Two equal pistons stand back to back in one cross bore and are driven apart by air at up to 7 bar; 8,000 a year. Datum: the bore's middle, where a 2.5 mm air passage enters through the wall. The moulded nylon bore is 13.95 mm there and widens to 14.14 mm at 11 mm out. Each piston pushes a jaw's hardened, crowned steel plate, 5 mm wide, on the bore's axis. The plate's crown stands 11.01 mm from the middle with the jaws open, when the pistons must touch and act as the stop, and 14.35 mm with them shut. The crown has a 5 mm radius and rocks by 10° on the piston, with up to 108 N. The seal is a stock lip ring, 14 × 8 × 2.55. Keep each piston under 4 g.

Steel would weigh 8 g, aluminium 2.8 g. Under the crown, 108 N makes about 285 MPa, so the alloy is 7075, hard anodised. Each piston is turned from bar in two chuckings.

The length is 11.01 mm, so that two pistons back to back stop the jaws exactly at their open angle. A boss 5 mm across and 0.8 mm high on the back keeps 1.6 mm between the flanges, and air reaches all of the back but the boss from the start.

Both flanges are 13.85 mm across, 0.1 mm under the bore's narrowest place. The back one is 1.6 mm thick. The front one is 3.6 mm, as it runs partly out of the bore at the end of the stroke. Between them lies a groove 3 mm wide on an 8 mm seat, for the lip ring. The nose is 6.6 mm across and flat, since the plate brings the crown. Chamfers of 0.3 mm ease entry.

The model, in CadQuery:

```python
"""Piston. A spool: spacer boss, back flange, seal groove, guide flange and a flat nose, greased where the tail plate rocks on it."""

from math import cos, radians, sin
import cadquery as cq

BREAK = 0.3  # lead-in chamfers
BODY_W = 40
PIVOT_X, PIVOT_Y = 35, 15
BORE_X, BORE_D = 16, 14
OPEN = 8
JAW_T = 5.5
PLATE_T = 0.46
CROWN_R, CROWN_H = 5, 0.35  # it meets the piston along a line, at 290 MPa at most, and keeps the lever level
PISTON_D = BORE_D - 0.15  # running clearance in the moulded bore, with room for the anodising
BOSS_D, BOSS_H = 5, 0.8  # keeps the chamber open over the airway
BACK_FLANGE, FRONT_FLANGE, NOSE_D = 1.6, 3.6, 6.6
SEAL_SEAT_D, SEAL_GROOVE_W = 8, 3  # groove for a 14 x 8 x 2.55 lip ring
LEVER = PIVOT_X - BORE_X
JAW_OUT = BODY_W / 2 - PIVOT_Y
JAW_IN = JAW_OUT - JAW_T
CROWN_Y = JAW_IN - CROWN_H - PLATE_T
GROOVE_AT = BOSS_H + BACK_FLANGE
FLANGE_AT = GROOVE_AT + SEAL_GROOVE_W
NOSE_AT = FLANGE_AT + FRONT_FLANGE


def nose_reach(angle):
    """How far a piston's nose stands from the centre line when its jaw is open by this angle."""
    a = radians(angle)
    return PIVOT_Y - LEVER * sin(a) + (CROWN_Y + CROWN_R) * cos(a) - CROWN_R


PISTON_L = round(nose_reach(OPEN), 2)  # open, the pistons stand back to back and stop the jaws

piston = (
    cq.Workplane("XY")
    .circle(BOSS_D / 2).extrude(BOSS_H)
    .faces(">Z").workplane().circle(PISTON_D / 2).extrude(BACK_FLANGE)
    .faces(">Z").workplane().circle(SEAL_SEAT_D / 2).extrude(SEAL_GROOVE_W)
    .faces(">Z").workplane().circle(PISTON_D / 2).extrude(FRONT_FLANGE)
    .faces(">Z").workplane().circle(NOSE_D / 2).extrude(PISTON_L - NOSE_AT)
    .edges(cq.selectors.RadiusNthSelector(-1)).chamfer(BREAK)
    .faces(">Z").edges().chamfer(BREAK)
)

result = piston
```
